- Splits two wavelengths on one fibre: 1550 nm from a laser goes straight through, 1310 nm is turned 90° into a receiver.
- Datum: the fibre port's reference plane, on the optical axis; x toward the laser, y sideways; mm.
- Fibre tip: 1.25 across, ends near x 3.9. A steel ring, 4.2 across, is welded to the block's front at x 3.8; alignment ±0.15 across.
- Laser can: header 5.6 across, welded at x 11.5; cap 3.55 × 2.3, with a 1.5 lens reaching 3.05 ahead of the header.
- Receiver can: on the minus-y side at x 6.8; cap 4.7 across, end 2.3 from the axis, with a 1.5 lens reaching to 1.9 from the axis; its case must be insulated.
- Filters: splitter 2 × 1.6 × 0.2; blocker 2.2 × 2.2 × 0.2.
- Room: 3.5 below the axis, 3.15 above, 3.45 on the plus-y side.
- 0 to 70 °C; 200,000 a year.

The block must be weldable and hold two crossing beams in line. Metal injection moulded stainless 304 gives every bore and the 45° seat in one shot: the receiver's well lies along the pull, and two slides core the axial bores.

At 5.6 × 5.8 it keeps 0.25 below the roof, more than the 0.15 of alignment.

The front bore is 1.6, which leaves 0.175 around the fibre tip, again more than the alignment. The beam narrows to a 1.0 passage, then opens for the laser's lens and to 3.65 for its cap.

The side well steps inward. A 5.0 bore leaves 0.15 around the receiver's cap, and its floor stands 0.1 off the cap's end, so insulating epoxy fills both gaps. Next comes a 3.3 room for the blocker, whose diagonal is 3.1. Last is the 45° seat, set back by the glass's thickness so that the splitter's front face crosses the axis at the receiver's centre. The well is open, so both filters can be placed from the side.

CAD program (FreeCAD, mm):

```python
"""Optical block. Fibre in front, laser behind, receiver in the side."""

from math import radians, sin
import FreeCAD as App
import Part
from FreeCAD import Vector

PLAY = 0.15
BLOCK_X, BLOCK_END, BLOCK_W, BLOCK_H = 3.8, 11.5, 5.6, 5.8
FILTER_X = 6.8
GLASS_T = 0.2
WELL_L = 2.0
WELL_W = 1.8
RECEIVER_Y = -2.2
BLOCKER_Y = -1.2
BLOCKER_ROOM = 3.3
LENS_D, BEAM_D = 1.5, 1.0
LASER = dict(cap_d=3.55, cap_l=2.3, lens_l=2.3, header_d=5.6, header_l=1.2, circle=2.0, angles=(45, 135, 225, 315), lead_l=3.9)  # TO-56
RECEIVER = dict(cap_d=4.7, cap_l=2.2, lens_l=1.85, header_d=5.4, header_l=0.8, circle=2.54, angles=(30, 90, 150, 235, 305), lead_l=3.3)  # TO-46


def filter_well():
    """The room in the optical block's side: seats for the receiver, the blocking filter and, at 45 degrees, the wavelength filter."""
    x0, x1, seat = FILTER_X - WELL_L / 2, FILTER_X + WELL_L / 2, GLASS_T / sin(radians(45))
    points = [(x0, BLOCKER_Y), (x1, BLOCKER_Y), (x1, seat - WELL_L / 2), (x0, seat + WELL_L / 2)]
    outline = Part.makePolygon([Vector(x, y, -WELL_W / 2) for x, y in points + points[:1]])
    well = Part.Face(outline).extrude(Vector(0, 0, WELL_W))
    for y, d in ((RECEIVER_Y, RECEIVER["cap_d"] + 2 * PLAY), (BLOCKER_Y, BLOCKER_ROOM)):
        well = well.fuse(Part.makeCylinder(d / 2, y + BLOCK_W / 2, Vector(FILTER_X, y, 0), Vector(0, -1, 0)))
    return well


cap_x, lens_r = BLOCK_END - LASER["cap_l"] - 0.1, (LENS_D + 0.1) / 2
block = Part.makeBox(BLOCK_END - BLOCK_X, BLOCK_W, BLOCK_H, Vector(BLOCK_X, -BLOCK_W / 2, -BLOCK_H / 2))
block = block.makeFillet(0.3, [e for e in block.Edges if e.BoundBox.XLength > 1])
for x0, x1, r in (
    (BLOCK_X, FILTER_X - WELL_L / 2, lens_r),
    (BLOCK_X, BLOCK_END, BEAM_D / 2),
    (cap_x - 0.8, BLOCK_END, lens_r),
    (cap_x, BLOCK_END, (LASER["cap_d"] + 0.1) / 2),
):
    block = block.cut(Part.makeCylinder(r, x1 - x0, Vector(x0, 0, 0), Vector(1, 0, 0)))

result = block.cut(filter_well()).removeSplitter()
Part.show(result)
```
